Where the lead leaves a truck's steering servo, something has to keep mud and water out and spare the wires a sharp bend. The lead is flat, three joined 1.6 mm wires side by side, and passes through a notch 7.4 mm wide and 4.2 mm high in the lower edge of a 2 mm aluminium wall, with its centre 2.1 mm above that edge. A flat cover with a soft seal closes the notch from below. The lead gets tugged and bent in use, there is grease inside and fuel or oil outside, and 10,000 are needed a year.

Grease, fuel and oil point to nitrile rubber. The sealing comes from squeeze alone: the body is 7.9 × 4.7 mm for a 7.4 × 4.2 mm notch, 0.25 mm over on every side, so closing the cover presses it tight all round.

The lead's passage follows its outline, with three 1.4 mm holes joined by a 0.6 mm slot. The 1.6 mm wires stretch it and are gripped on their whole surface, including the valleys between them, where a plain oval hole would leak.

A flange 1.2 mm thick on each side of the wall, 1 mm wider than the notch at the sides and top, stops the grommet being pulled out or pushed in. Outside, a tapered nose 2.4 mm long spreads the bend of the lead.

It slides into the open notch from below with the lead already through it. Compression moulding forms it in one shot, with a slide for the wires' passage.

CAD program (FreeCAD, mm):

```python
"""Lead grommet. Squeezed all round in the notch of the end wall, whose outer face is x = 0."""

import math

import FreeCAD as App
import Part
from FreeCAD import Vector

SHUT_OFF = 3
CASE_WALL = 2
NOTCH_W, NOTCH_H = 7.4, 4.2  # for the grommet
FLANGE_LAP, FLANGE_T, NOSE_L, GROMMET_SQUEEZE = 1, 1.2, 2.4, 0.25
WIRE_D = 1.6
WIRE_HOLE = 1.4
WIRE_WEB = 0.6


def lead_outline(x):
    """The three joined wires of the flat lead, undersize so that the grommet grips and seals them."""
    r, h = WIRE_HOLE / 2, WIRE_WEB / 2
    d = math.sqrt(r**2 - h**2)  # from a wire's centre to where the web meets it

    def at(y, z):
        return Vector(x, y, NOTCH_H / 2 + z)

    return Part.Wire([
        Part.Arc(at(WIRE_D - d, -h), at(WIRE_D + r, 0), at(WIRE_D - d, h)).toShape(),
        Part.LineSegment(at(WIRE_D - d, h), at(d, h)).toShape(),
        Part.Arc(at(d, h), at(0, r), at(-d, h)).toShape(),
        Part.LineSegment(at(-d, h), at(d - WIRE_D, h)).toShape(),
        Part.Arc(at(d - WIRE_D, h), at(-WIRE_D - r, 0), at(d - WIRE_D, -h)).toShape(),
        Part.LineSegment(at(d - WIRE_D, -h), at(-d, -h)).toShape(),
        Part.Arc(at(-d, -h), at(0, -r), at(d, -h)).toShape(),
        Part.LineSegment(at(d, -h), at(WIRE_D - d, -h)).toShape(),
    ])


def nose_outline(x, inset):
    """Rounded rectangle across the nose at x, drawn in by inset."""
    radius = 1.5
    y, z = NOTCH_W / 2 - radius, (NOTCH_H - 0.2) / 2 - radius
    r = radius - inset
    corners = []
    for cy, cz, start in ((y, z, 0), (-y, z, 90), (-y, -z, 180), (y, -z, 270)):
        angles = [math.radians(start + a) for a in (0, 45, 90)]
        corners.append([Vector(x, cy + r * math.cos(a), NOTCH_H / 2 + cz + r * math.sin(a)) for a in angles])
    edges = []
    for corner, following in zip(corners, corners[1:] + corners[:1]):
        edges.append(Part.Arc(*corner).toShape())
        edges.append(Part.LineSegment(corner[2], following[0]).toShape())
    return Part.Wire(edges)


width = NOTCH_W + 2 * GROMMET_SQUEEZE
grommet = Part.makeBox(CASE_WALL, width, NOTCH_H + 2 * GROMMET_SQUEEZE,
                       Vector(-CASE_WALL, -width / 2, -GROMMET_SQUEEZE))

flange_w = NOTCH_W + 2 * FLANGE_LAP
flanges = [
    Part.makeBox(FLANGE_T, flange_w, NOTCH_H + FLANGE_LAP + GROMMET_SQUEEZE,
                 Vector(x, -flange_w / 2, -GROMMET_SQUEEZE))
    for x in (-CASE_WALL - FLANGE_T, 0)
]

# nose that eases the bend of the lead
nose = Part.makeLoft([
    nose_outline(FLANGE_T, 0),
    nose_outline(FLANGE_T + NOSE_L, NOSE_L * math.tan(math.radians(SHUT_OFF))),
], True, True)

grommet = grommet.multiFuse(flanges + [nose]).removeSplitter()

lead = Part.Face(lead_outline(-2 * NOSE_L)).extrude(Vector(4 * NOSE_L, 0, 0))
grommet = grommet.cut(lead)

result = grommet
Part.show(result)
```
